The shoulder of a desktop robot arm is driven by an AT5 belt, 10 mm wide, from a motor pulley with 18 teeth and a flange on both sides. This piece is the driven wheel: it must give a reduction of 1.5:1 and pass up to 4 N m to the arm. It sits against the arm's round cheek, 44 mm across, which has four M3 threads on a 14 mm radius at 45° to the arm. Measured from that cheek, the belt runs from 1.4 to 11.4 mm. A fixed bearing begins at 13.5 mm, flush with the face of the upright that holds it; its inner ring turns with the arm, while its outer ring, which starts at 7.7 mm diameter, stands still. A 4 mm shaft passes through the middle and must slide in by hand. We need ten a year, for indoor use.

A ratio of 1.5 to 18 teeth fixes 27 teeth, a pitch radius of 21.5 mm. At 4 N m the belt pulls 186 N, and each of the four screws on the 14 mm radius passes about 71 N to the cheek.

The pulley is printed in PETG with the flange on the bed and the teeth upright, in 0.15 mm layers for clean flanks. The bore is then drilled to 4.1 mm so the shaft slides through.

One flange, 1.2 mm thick, is enough, because the motor pulley guides the belt on both sides. The teeth are 10.3 mm wide. The screw heads sink 3.5 mm into the open face, clear of the upright.

On that side a cone narrows to 6.4 mm and ends 0.1 mm before the bearing. Its slope guides the pulley in beside the bearing when the arm is set down, before the shaft goes in; the shaft's own lead-in is the chamfer of the bore at the cheek. The cone can touch only the inner ring, so no loose spacer is needed.

CAD program (FreeCAD, mm):

```python
"""Shoulder pulley, AT5. The shaft's axis is y, and z runs along the arm. The cheek lies at y = 11; the brief's distances count from there toward +y."""

import math
import FreeCAD as App
import Part
from FreeCAD import Vector

LEAD_IN = 0.4
M3_HOLE = 3.4
M3_COUNTERBORE = 6.2
AT5 = dict(pitch=5, land=0.6)
SHOULDER_TEETH = (27, 18)
FAR_UPRIGHT_Y = (24.5, 30.5)
SHAFT_HOLE = 4.1
NOSE_D, END_PLAY = 6.4, 0.1  # the cone's end diameter and its gap to the bearing; it meets the inner ring only
FOOT_R = 22
FOOT_FAR = (7, 11)
PULLEY_NOSE_Y = FAR_UPRIGHT_Y[0] - END_PLAY
PULLEY_SCREWS = [(14 * math.cos(math.radians(a)), 14 * math.sin(math.radians(a))) for a in (45, 135, 225, 315)]
PULLEY_SCREW_Y, SHOULDER_PULLEY_Y = 19, (FOOT_FAR[1], 22.5)
FAR = Vector(0, 1, 0)


def rounds(points, d, y0, y1, d1=None):
    """Holes or bosses along y at points of the side view; with d1, cones."""
    if d1:
        return [Part.makeCone(d / 2, d1 / 2, y1 - y0, Vector(x, y0, z), FAR) for x, z in points]
    return [Part.makeCylinder(d / 2, y1 - y0, Vector(x, y0, z), FAR) for x, z in points]


def seat(points, d, mouth, floor):
    """A hole along y with a lead-in at its mouth."""
    return rounds(points, d, mouth, floor) + rounds(points, d + 2 * LEAD_IN, mouth, mouth + LEAD_IN, d1=d)


def pitch_r(belt, teeth):
    return belt["pitch"] * teeth / (2 * math.pi)


def toothed(belt, teeth, y0, y1):
    """A timing pulley's toothed body between two values of y, one groove at +z."""
    r = pitch_r(belt, teeth) - belt["land"]
    wheel = Part.makeCylinder(r, y1 - y0, Vector(0, y0, 0), FAR)
    outline = [(2.1, 0.3), (1.35, -1.3), (-1.35, -1.3), (-2.1, 0.3), (2.1, 0.3)]
    profile = Part.makePolygon([Vector(x, y0, r + z) for x, z in outline])
    groove = Part.Face(profile).extrude(FAR * (y1 - y0))
    return wheel.cut([groove.rotated(Vector(0, 0, 0), FAR, i * 360 / teeth) for i in range(teeth)])


CENTRE = [(0, 0)]

y0, y1 = SHOULDER_PULLEY_Y
flange = rounds(CENTRE, 2 * FOOT_R + 0.6, y0, y0 + 1.2)[0]
wheel = toothed(AT5, SHOULDER_TEETH[0], y0 + 1.2, y1)
nose = rounds(CENTRE, NOSE_D + 4, y1, PULLEY_NOSE_Y, d1=NOSE_D)[0]
pulley = flange.fuse(wheel).fuse(nose).removeSplitter()

for hole in (
    seat(CENTRE, SHAFT_HOLE, y0, PULLEY_NOSE_Y)
    + rounds(PULLEY_SCREWS, M3_HOLE, y0, y1)
    + rounds(PULLEY_SCREWS, M3_COUNTERBORE, PULLEY_SCREW_Y, y1)
):
    pulley = pulley.cut(hole)

result = pulley.removeSplitter()
Part.show(result)
```
